The rear of a hollow robot drive needs a cover. A cable tube turns inside it by up to ±210°, while the cables behind stand still. Distances run backward from the encoder reader's rear face; angles and (x, y) places are as seen from the reader, looking backward.

- Reader: 80 mm across, with a step of 77 mm diameter, 1.8 mm long, to centre the cover. Four M3 screws on a 72 mm circle, at 45, 135, 225 and 305°, pass through into the motor.
- An encoder ring, 56 mm across, turns between 0.5 and 4.5 mm.
- A bearing of 30 × 37 × 4 mm starts at 5 mm and carries the tube, which has a 28 mm bore and ends at 9 mm.
- Threads for a plug socket, M2.5 at (8.5, 34.5) mm, and a cable clip, M4 at (36, 0) mm.
- Cables must not chafe. 2,000 a year.

Three jobs meet here: guard the ring, hold the tube's bearing and lead the cables in. All are round and on one axis, so the cover is turned from 6061 bar in one piece.

A chamber 57.4 mm across and 5 mm deep gives the encoder ring 0.7 mm all round. Behind it the bearing's outer ring is pressed into a seat of 36.99 mm. The cover then narrows to a fixed mouth of 28 mm, the same as the tube's bore, so the cables meet no step. Its outer edge is rounded by 2 mm against chafing.

A 1.5 mm skirt fits over the reader's step and centres the cover. The flange is 5 mm thick, enough for the M2.5 and M4 threads. The raised middle is 61 mm across, which leaves room for the M3 heads. One screw hole is out of step, so the cover fits one way only.

The model, in CadQuery:

```python
"""End cover 85."""

import math
import cadquery as cq

CLEARANCE = {2.5: 2.9, 3: 3.4, 4: 4.5, 5: 5.5, 6: 6.6, 12: 13.5}
KEYED = (45, 135, 225, 305)  # four screws, one out of step: what they hold fits one way only
LEAD_IN = 0.5


class REAR_85:
    brake = (80, 14, 4, 380)
    pcd = 72
    m = 3
    encoder = 56
    sleeve = (30, 28)
    sleeve_bearing = (30, 37, 4)


BEARING_PRESS = 0.01
SKIRT = 1.5
ENCODER_RING = 4
READING_GAP = 0.5
END_FLANGE, END_WALL, END_LIP, END_ROUND = ENCODER_RING + 2 * READING_GAP, 2.5, 3, 2
SOCKET_EAR = (8.5, -3.5)


def keyed_circle(pcd):
    return [polar(pcd / 2, angle) for angle in KEYED]


def polar(r, angle):
    return r * math.cos(math.radians(angle)), r * math.sin(math.radians(angle))


def holes(spots, d, depth):
    return cq.Workplane("XY").pushPoints(spots).circle(d / 2).extrude(-depth)


def skirt(rear):
    """A skirt in front of z = 0, from the inside out."""
    r = rear.brake[0] / 2
    return [(r - SKIRT, 0), (r - SKIRT, SKIRT - 0.3), (r - SKIRT + 0.3, SKIRT), (r - 0.3, SKIRT), (r, SKIRT - 0.3)]


def end_cover_sections(rear):
    """Outside and inside of the cover that guards the output ring, carries the sleeve's bearing and gives the harness a fixed mouth; z = 0 lies on the reader's rear face, and backward is -z."""
    c, r, chamber, seat_r = LEAD_IN, rear.brake[0] / 2, rear.encoder / 2 + 0.7, (rear.sleeve_bearing[1] - BEARING_PRESS) / 2
    floor, hump, mouth_r = -END_FLANGE - rear.sleeve_bearing[2], rear.encoder / 2 + END_WALL, rear.sleeve[1] / 2
    outside = [*skirt(rear)[3:], (r, c - END_FLANGE), (r - c, -END_FLANGE), (hump, -END_FLANGE), (hump, -END_FLANGE - 1), (rear.sleeve_bearing[1] / 2 + END_WALL, floor - END_LIP)]
    inside = [*skirt(rear)[2::-1], (chamber, 0), (chamber, -END_FLANGE), (seat_r + 0.3, -END_FLANGE), (seat_r, -END_FLANGE - 0.3), (seat_r, floor), (seat_r - 1, floor),
              (seat_r - 1, floor - c), (mouth_r + 0.3, floor - c), (mouth_r, floor - c - 0.3), (mouth_r, floor - END_LIP)]
    return outside, inside


def socket_spot(rear):
    return 0, rear.brake[0] / 2 - 2


def end_cover_threads(rear):
    """(spot, thread) for the plug socket and, on this size of cover, for the cable clip."""
    return [((SOCKET_EAR[0], socket_spot(rear)[1] + SOCKET_EAR[1]), 2.5), ((rear.pcd / 2, 0), 4)]


rear = REAR_85

outside, inside = end_cover_sections(rear)
cover = (
    cq.Workplane("XZ")
    .polyline(outside + inside[::-1])
    .close()
    .revolve(360, (0, 0), (0, 1))
    .faces("<Z")
    .edges(cq.selectors.RadiusNthSelector(0))
    .fillet(END_ROUND)
    .cut(holes(keyed_circle(rear.pcd), CLEARANCE[rear.m], END_FLANGE))
)
for spot, m in end_cover_threads(rear):
    cover = cover.cut(holes([spot], m, END_FLANGE))

result = cover
```
